- Insulates one end of a motor's stator core from the coils and guides the wire while they are wound. The same piece serves both ends.
- Datum: the core's end face and axis.
- Core: bore 70 mm; twelve teeth 10.5 mm wide, at 30°, with their straight sides from 38 to 58.5 mm radius. The slot mouths between tooth tips are 3 mm wide, and the winding needle passes through them.
- Slot liners: 0.5 mm thick, against the walls of each slot. They are pushed in through this part before winding and stand 3 mm out of the core's end, to keep the wire off the iron at the slot's edge.
- Each tooth gets 112 turns of 0.8 mm wire between 38.8 and 57.5 mm radius, built up 3.6 mm thick at the inner end and 8.7 mm at the outer.
- Surrounding bore: 131 mm. A casting stands 20 mm from the core's end, and 16 mm within 72 mm diameter; the rotor is 68.6 mm in diameter.
- At one end a ring-shaped carrier rests on this part, clear of the coils.
- 460 V supply; winding up to 150 °C; resin impregnation.
- 6,000 a year.

Wire tension, 150 °C and resin call for a stiff, heat-proof plastic, and the shape has twelve repeated wire guides: PPS-GF40, injection moulded with the parting on its seat.

A plate 1.5 mm thick covers the core's end and repeats the slot outline, leaving the 3 mm mouths open for the needle. Over each tooth stands a bridge 10.5 mm wide and 6 mm high. Its upper edges are rounded by about 3 mm, so the wire turns without a sharp bend. Hollows from below, 4.3 mm deep, keep the bridge's walls near 2 mm and prevent sink marks.

The coil is held between two walls. The inner cheek is 10.5 mm high, above the 6 + 3.6 mm of wire there. The outer rim is 16.5 mm high, above 6 + 8.7 = 14.7 mm, so a carrier on it clears the coils. The rim stays inside the 20 mm available, and the 129.6 mm plate inside the 131 mm bore.

CAD program (CadQuery, mm):

```python
"""End insulator."""

import math
import cadquery as cq

TEETH, STATOR_BORE = 12, 70
SLOT_ANGLE = 360 / TEETH
TOOTH_WIDTH, TOOTH_NECK, TOOTH_ROOT, SLOT_MOUTH, TOOTH_TIP = 10.5, 38, 58.5, 3, 36.2
SLOT_RADIUS = 0.8
INSULATOR_WALL, INSULATOR_INNER, INSULATOR_OUTER = 1.5, 35.3, 64.8
BRIDGE_HEIGHT, BRIDGE_RADIUS, CHEEK_HEIGHT = 6, 3, 10.5
RIM_INNER, RIM_HEIGHT = 61.1, 16.5


def polar(radius, angle):
    return radius * math.cos(math.radians(angle)), radius * math.sin(math.radians(angle))


def beside_tooth(along, across):
    """A point of the slot that lies on x, given along the next tooth's centre line and across it."""
    (ux, uy), (vx, vy) = polar(along, SLOT_ANGLE / 2), polar(across, SLOT_ANGLE / 2 - 90)
    return ux + vx, uy + vy


def slot_corners(mouth):
    """The outline of the slot that lies on x, open from the radius mouth."""
    side = [
        (mouth, SLOT_MOUTH / 2),
        (TOOTH_TIP, SLOT_MOUTH / 2),
        beside_tooth(TOOTH_NECK, TOOTH_WIDTH / 2),
        beside_tooth(TOOTH_ROOT, TOOTH_WIDTH / 2),
    ]
    return side + [(TOOTH_ROOT / math.cos(math.radians(SLOT_ANGLE / 2)), 0)] + [(x, -y) for x, y in side[::-1]]


wall, half = INSULATOR_WALL, TOOTH_WIDTH / 2

# the coil's turns run over it, between the cheek and the rim
bridge = (
    cq.Workplane("YZ", origin=(TOOTH_NECK - 0.5, 0, 0))
    .polyline([(-half, wall), (half, wall), (half - 0.08, BRIDGE_HEIGHT), (0.08 - half, BRIDGE_HEIGHT)])
    .close()
    .extrude(RIM_INNER - TOOTH_NECK + 1)
    .edges("|X and >Z")
    .fillet(BRIDGE_RADIUS - 0.1)
)
cheek = (
    cq.Workplane("XY", origin=((INSULATOR_INNER + TOOTH_NECK) / 2, 0, wall))
    .rect(TOOTH_NECK - INSULATOR_INNER - 0.2, TOOTH_WIDTH)
    .extrude(CHEEK_HEIGHT - wall, taper=1)
)
bridge = bridge.union(cheek)

slot = (
    cq.Workplane("XY")
    .polyline(slot_corners(STATOR_BORE / 2 - 1))
    .close()
    .extrude(wall)
    .edges("|Z")
    .filter(lambda e: e.Center().x > TOOTH_TIP + 0.5)
    .fillet(SLOT_RADIUS)
)

rim = (
    cq.Workplane("XZ")
    .polyline([
        (RIM_INNER, wall),
        (RIM_INNER + wall + 0.4, wall),
        (RIM_INNER + wall + 0.15, RIM_HEIGHT),
        (RIM_INNER + 0.25, RIM_HEIGHT),
    ])
    .close()
    .revolve(360, (0, 0, 0), (0, 1, 0))
)

pocket = (
    cq.Workplane("XY", origin=((TOOTH_NECK + RIM_INNER) / 2, 0, 0))
    .placeSketch(
        cq.Sketch().rect(RIM_INNER - TOOTH_NECK - 1, TOOTH_WIDTH - 2 * wall - 0.5).vertices().fillet(1)
    )
    .extrude(BRIDGE_HEIGHT - wall - 0.2, taper=10)
)

insulator = cq.Workplane("XY").circle(INSULATOR_OUTER).circle(INSULATOR_INNER).extrude(wall)
for i in range(TEETH):
    insulator = insulator.cut(slot.rotate((0, 0, 0), (0, 0, 1), i * SLOT_ANGLE))
insulator = insulator.union(rim)
for i in range(TEETH):
    angle = (i + 0.5) * SLOT_ANGLE
    insulator = insulator.union(bridge.rotate((0, 0, 0), (0, 0, 1), angle))
    insulator = insulator.cut(pocket.rotate((0, 0, 0), (0, 0, 1), angle))

result = insulator
```
